This cover sits on top of a motor's rear bracket, where four leads come up and leave forward as a 7 mm cable, and it must seal, grip the cable against a 30 N pull and stand no more than 12 mm high. Measured back from the bracket's front edge and up from its top, the leads rise at 13.7 mm, a rubber lip 1 mm thick and 16.4 mm wide lies from 7.2 to 16.3 mm and wants 0.2 mm of squeeze, and a loose clamp 21 mm wide, cut out to a radius of 4.9 mm round each screw, lies from 0.4 to 6.6 mm with two ribs, 1.2 mm thick at 2.1 and 5.1 mm, hollowed down to 2.1 mm height and with horns up to 4.2 mm. Two M2.5 x 6 screws go down 11.5 mm to each side at 8.5 mm; 30,000 covers are made a year. Below the lip, the same piece of rubber shuts the bracket's notch with a bead 0.25 mm oversize all round.

One pair of screws does three jobs here: it fixes the cover, holds the seal down and closes the grip. Two ribs hang inside over the clamp's ribs, with hollows that peak at 7.5 mm, so the cable is held at 5.4 mm. A recess 0.8 mm deep presses the 1 mm lip by 0.2 mm, but only on the last 0.7 mm at its rear and beside the screws. That keeps the rubber in place; the bead in the notch does the sealing.

The cable leaves forward through a nose with a 7.1 mm bore, 4.8 mm above the bracket. This keeps the hood at 10.2 mm, where a cable leaving upward would pass 12.

The hood's walls are 1.4 mm thick, on a foot 30 mm wide; the nose's wall is 1.1 mm at its root and 1 mm at its mouth. The screws sit in open pockets on seats 2.2 mm high, which leaves 3.8 mm of thread in the bracket.

Glass-filled PBT is stiff enough for the ribs. The mould opens upward with 1° of draft, and a single slide forms the nose and its bore.

CAD program (CadQuery, mm):

```python
"""Lead outlet."""

import cadquery as cq

EDGE = 0.3
MOULD_DRAFT = 1
FOOT_WIDTH, FOOT_FRONT, FOOT_REAR, FOOT_HEIGHT, FOOT_CORNER_R = 30, -1.2, 18, 1.5, 1
HOOD_WIDTH, HOOD_REAR, HOOD_HEIGHT = 26, 17, 10.2
ROOF_WIDTH, EAVES_HEIGHT = 16, 5.6
ROOF_END, ROOF_REAR_HEIGHT, ROOF_EDGE_R = 10.5, 7.8, 0.7
HOOD_WALL = 1.4
NOSE_D, NOSE_LENGTH, NOSE_BORE, NOSE_HEIGHT, NOSE_EDGE_R = 9.4, 3.5, 7.1, 4.8, 0.4
OUTLET_SCREW_SPAN, OUTLET_SCREW_Y, OUTLET_SCREW_SEAT = 23, 8.5, 2.2
SCREW_POCKET, SCREW_SEAT_D = 6.6, 6
OUTLET_SCREW_HOLE = 2.9
LIP_WIDTH, LIP_FRONT, LIP_REAR, LIP, LIP_SQUEEZE, LIP_ROOM = 16.4, 7.2, 16.3, 1, 0.2, 0.2
JAW_YS, JAW_WALL, JAW_GAP, JAW_R = (2.1, 5.1), 1.2, 5.4, 4.5  # two pairs of hollow jaws, which the outlet's screws draw 0.8 into the sheath from each side
JAW_PLAY = 1.2


def level(z):
    return cq.Workplane("XY", origin=(0, 0, z))


OUTLET_SCREWS = [(side * OUTLET_SCREW_SPAN / 2, OUTLET_SCREW_Y) for side in (-1, 1)]


def plan(z, width, front, rear, corner_r):
    """A rounded rectangle on the outlet's middle line."""
    return (
        cq.Workplane("XY", origin=(0, (front + rear) / 2, z))
        .rect(width - 2 * corner_r, rear - front - 2 * corner_r)
        .offset2D(corner_r)
    )


def hood(wall):
    """The outlet's hood with its bevelled roof and two screw pockets; with a wall, the room inside it."""
    top, side = HOOD_HEIGHT - wall, HOOD_WIDTH / 2
    falls = [((ROOF_WIDTH / 2, 0), (0, 1, 0), (HOOD_HEIGHT - EAVES_HEIGHT, 0, side - ROOF_WIDTH / 2)),
             ((-ROOF_WIDTH / 2, 0), (0, 1, 0), (EAVES_HEIGHT - HOOD_HEIGHT, 0, side - ROOF_WIDTH / 2)),
             ((0, ROOF_END), (1, 0, 0), (0, HOOD_HEIGHT - ROOF_REAR_HEIGHT, HOOD_REAR - ROOF_END))]
    part = (
        cq.Workplane("XY", origin=(0, (FOOT_FRONT + HOOD_REAR) / 2, 0))
        .rect(HOOD_WIDTH - 2 * wall, HOOD_REAR - FOOT_FRONT - 2 * wall)
        .extrude(top, taper=MOULD_DRAFT)
    )
    for ridge, along, normal in falls:
        part = part.cut(
            cq.Workplane(cq.Plane((*ridge, HOOD_HEIGHT), along, normal))
            .workplane(offset=-wall)
            .rect(4 * HOOD_WIDTH, 4 * HOOD_WIDTH)
            .extrude(HOOD_HEIGHT)
        )
    pocket_floor = 0 if wall else OUTLET_SCREW_SEAT
    pocket_width = SCREW_POCKET + 2 * wall
    pockets = (
        level(HOOD_HEIGHT)
        .pushPoints([(2 * x, y) for x, y in OUTLET_SCREWS])
        .slot2D(OUTLET_SCREW_SPAN + pocket_width, pocket_width)
        .extrude(pocket_floor - HOOD_HEIGHT, taper=MOULD_DRAFT)
    )
    return part.edges("not <Z").fillet(ROOF_EDGE_R).cut(pockets)


def jaws(root, way, width):
    """Two ribs across the sheath, hollowed for it; way: 1 if they rise from the root, -1 if they hang."""
    hollow = (
        cq.Workplane("XZ", origin=(0, 0, NOSE_HEIGHT + way * (JAW_R - JAW_GAP / 2)))
        .circle(JAW_R)
        .extrude(HOOD_REAR, both=True)
    )
    return (
        level(root)
        .pushPoints([(0, y) for y in JAW_YS])
        .rect(width, JAW_WALL)
        .extrude(NOSE_HEIGHT - way * JAW_PLAY / 2 - root, taper=MOULD_DRAFT)
        .cut(hollow)
        .edges("%ELLIPSE")
        .fillet(EDGE)  # so that they don't cut the sheath
    )


def outlet_room():
    """The hood's inside, with the upper jaws and the recess that squeezes the grommet's lip."""
    recess = plan(
        0, LIP_WIDTH + 2 * LIP_ROOM, LIP_FRONT - LIP_ROOM, LIP_REAR + LIP_ROOM, FOOT_CORNER_R
    ).extrude(LIP - LIP_SQUEEZE, taper=MOULD_DRAFT)
    return (
        hood(HOOD_WALL)
        .cut(jaws(HOOD_HEIGHT - HOOD_WALL, -1, HOOD_WIDTH))
        .union(recess)
    )


def nose_cone(y, d, length, angle):
    """A cone on the sleeve's line that runs forward from y and narrows by the draft angle."""
    return (
        cq.Workplane("XZ", origin=(0, y, NOSE_HEIGHT))
        .circle(d / 2)
        .extrude(length, taper=angle)
    )


def nose_bore():
    return nose_cone(FOOT_FRONT + 1.5 * HOOD_WALL, NOSE_BORE, NOSE_LENGTH + 3 * HOOD_WALL, -MOULD_DRAFT)


seats = (
    level(0)
    .pushPoints(OUTLET_SCREWS)
    .circle(SCREW_SEAT_D / 2)
    .extrude(OUTLET_SCREW_SEAT, taper=MOULD_DRAFT)
)
screw_holes = (
    level(0)
    .pushPoints(OUTLET_SCREWS)
    .circle(OUTLET_SCREW_HOLE / 2)
    .extrude(HOOD_HEIGHT, both=True)
)
outlet = (
    plan(0, FOOT_WIDTH, FOOT_FRONT, FOOT_REAR, FOOT_CORNER_R)
    .extrude(FOOT_HEIGHT, taper=MOULD_DRAFT)
    .union(hood(0))
    .union(seats)
    .union(nose_cone(FOOT_FRONT + HOOD_WALL / 2, NOSE_D, NOSE_LENGTH + HOOD_WALL / 2, MOULD_DRAFT))
    .cut(nose_bore())
    .faces("<Y")
    .edges()
    .fillet(NOSE_EDGE_R)
    .cut(outlet_room())
    .cut(screw_holes)
)

result = outlet
```
